Each drive wheel of a floor-cleaning robot hangs on a steel leg welded under the deck. This piece braces the leg sideways, in the upright plane through the wheel's centre. Measure outward from the leg's outer face and down from the deck's underside.

- Leg: 10 mm thick, 184 mm long where it meets the deck.
- Deck: 4 mm plate with a slot for a 20 mm tab, centred 25 mm out.
- Wheel guard: upright 3 mm sheet, inner face 102 mm out.
- A second leg, 10 mm thick, butts against the brace from behind, 49 to 59 mm out, over the top 34 mm.
- Tyre: 24 to 94 mm out, its top 96 mm down. Keep 12 mm away from it.
- Load: 700 N up at the tyre's middle, 59 mm out, with 350 N sideways at the floor, 296 mm down.
- Splashed with dirty water. 600 a year.

The two loads add to 700 × 0.059 + 350 × 0.296 = 145 N·m at the deck. If the leg passed that straight into 184 mm of 4 mm plate (490 mm³), the deck would see nearly 300 MPa and yield. The brace spreads it over the 102 mm out to the wheel guard.

A flat 4 mm plate of S235 does this, laser cut, welded on three edges and powder coated. It is 84 mm deep at the leg, where the moment is greatest: 4 × 84² / 6 = 4,704 mm³, so 31 MPa. It tapers to 56 mm at the guard. The slanted lower edge stays about 18 mm clear of the tyre and leaves ample depth behind the second leg. One tab in the deck's slot sets its place for welding.

CAD program (build123d, mm):

```python
"""Gusset, drawn flat: x runs outward from the robot's middle, y up from the floor. The leg's outer face lies at x = 160, the deck's underside at y = 296."""

from functools import cache
from math import radians, sin, tan
from build123d import *

DECK_T = 4
DECK_Z = 300
GUARD_X = 262
TAB = 20
DECK_TABS = {"front wall": (-200, 200), "rib": (-110, 110), "bulkhead": (-265, 265), "gusset": (185,), "hanger": (-20, 110), "guard": (25, 125), "cheek": (-270, -100), "tip leg": (130, 185)}
HANGER_X = 160


def outline(*corners):
    """A flat face through corners (u, v) or (u, v, radius)."""
    points, edges, ends = [Vector(c[0], c[1]) for c in corners], [], []
    for k, corner in enumerate(corners):
        p = points[k]
        a, b = (points[k - 1] - p).normalized(), (points[(k + 1) % len(points)] - p).normalized()
        if len(corner) > 2 and corner[2]:
            half, r = radians(a.get_angle(b)) / 2, corner[2]
            ends.append((p + a * (r / tan(half)), p + (a + b).normalized() * (r / sin(half) - r), p + b * (r / tan(half))))
        else:
            ends.append((p,))
    for k, end in enumerate(ends):
        if (ends[k - 1][-1] - end[0]).length > 1e-6:
            edges.append(Edge.make_line(ends[k - 1][-1], end[0]))
        if len(end) == 3:
            edges.append(Edge.make_three_point_arc(*end))
    return upward(Face(Wire(edges)))


def upward(face):
    return face if face.normal_at().Z > 0 else -face


def window(u0, v0, u1, v1, r=0):
    return outline((u0, v0, r), (u1, v0, r), (u1, v1, r), (u0, v1, r))


def pad(w, h, r=0, at=(0, 0)):
    return window(at[0] - w / 2, at[1] - h / 2, at[0] + w / 2, at[1] + h / 2, r)


def tabbed(face, t, level=(), upright=()):
    """The face with tabs on its level and upright edges, which end 0.5 short in a plate t thick."""
    return upward((face + [*[pad(TAB, 2 * t - 1, 0, at) for at in level], *[pad(2 * t - 1, TAB, 0, at) for at in upright]]).faces()[0])


def plate(flat, thickness):
    with BuildPart() as part:
        extrude(flat, amount=thickness)
    return part.part


def hung(face, name):
    """A plate under the deck, with its tabs."""
    return tabbed(face, DECK_T, [(u, DECK_Z - DECK_T) for u in DECK_TABS[name]])


def gusset_flat():
    return hung(outline((HANGER_X, 212), (GUARD_X, 240), (GUARD_X, DECK_Z - DECK_T), (HANGER_X, DECK_Z - DECK_T)), "gusset")


@cache
def make_gusset():
    return plate(gusset_flat(), DECK_T)


result = make_gusset()
```
